Turning an M8 × 1 screw must draw a hollow stem in and out by 21 mm, against a steady pull of up to 130 N; this part links the two. The stem's open end is the datum: it is 20 mm outside, with a 16 mm socket 10 mm deep, and three 3.2 mm radial holes 4.25 mm in, at 120°, for M3 screws that reach 5 mm from the outside. The screw has a collar, next to it a 2 mm neck without thread and, 31 mm from the collar, a stop washer 9 mm across under a 7.6 mm head, which comes in from the stem's side. At either stop the part takes 3 N m and up to about 3.7 kN. It works greased, in a 28 mm bore, and can be replaced in service. 500 are wanted yearly.

The stops are 31 mm apart and the travel is 21 mm, which leaves exactly 10 mm for the thread. At the outer stop, the screw's neck leaves eight turns of M8 × 1 engaged, about 100 mm² of flank, so 3.7 kN makes some 37 MPa. Bronze CuSn12 bears that and runs well on a steel screw. The part is turned from bar.

The thread lies in a 20 mm head outside the stem. A 15.96 mm spigot, 9 mm long, centres the nut in the 16 mm socket. The spigot is bored to 9.8 mm, so the stop washer passes inside it and meets the end of the thread.

Three tapped M3 holes in the spigot take the radial screws. At 3 N m and 8 mm radius, each carries about 125 N. The spigot's wall is 3.1 mm thick, and the screws end 0.1 mm short of its bore, clear of the washer.

CAD program (CadQuery, mm):

```python
"""Drive nut."""

import cadquery as cq

M3 = 3
EDGE = 0.5
RUN_PLAY = 0.04
STEM_D = 20
NUT_SCREWS = 3
NUT_SCREW_AT = 4.25
STEM_SOCKET = 16
NUT_D, NUT_HEAD, NUT_SPIGOT, NUT_THREAD, NUT_BORE = 20, 10, 9, 10, 9.8
LEAD_D = 8


def turned(points):
    """A solid of revolution about Z from (radius, height) corners."""
    return cq.Workplane("XZ").polyline(points).close().revolve(360, (0, 0, 0), (0, 1, 0))


def nut_screw_places():
    """On the stem's surface, Z outward, from the stem's open end."""
    return [
        cq.Location((0, 0, 0), (0, 0, 1), (k + 0.5) * 360 / NUT_SCREWS)
        * cq.Location((STEM_D / 2, 0, NUT_SCREW_AT), (0, 1, 0), 90)
        for k in range(NUT_SCREWS)
    ]


r, head = (STEM_SOCKET - RUN_PLAY) / 2, NUT_D / 2
nut = (
    turned([
        (0, -NUT_HEAD),
        (head - EDGE, -NUT_HEAD),
        (head, EDGE - NUT_HEAD),
        (head, 0),
        (r, 0),
        (r, NUT_SPIGOT - EDGE),
        (r - EDGE, NUT_SPIGOT),
        (0, NUT_SPIGOT),
    ])
    .faces(">Z")
    .workplane(origin=(0, 0, NUT_SPIGOT))
    .cboreHole(LEAD_D, NUT_BORE, NUT_HEAD + NUT_SPIGOT - NUT_THREAD)
)

screw_hole = cq.Solid.makeCylinder(M3 / 2, STEM_D / 2, cq.Vector(0, 0, 0), cq.Vector(0, 0, -1))
for place in nut_screw_places():
    nut = nut.cut(cq.Workplane(obj=screw_hole.moved(place)))

result = nut
```
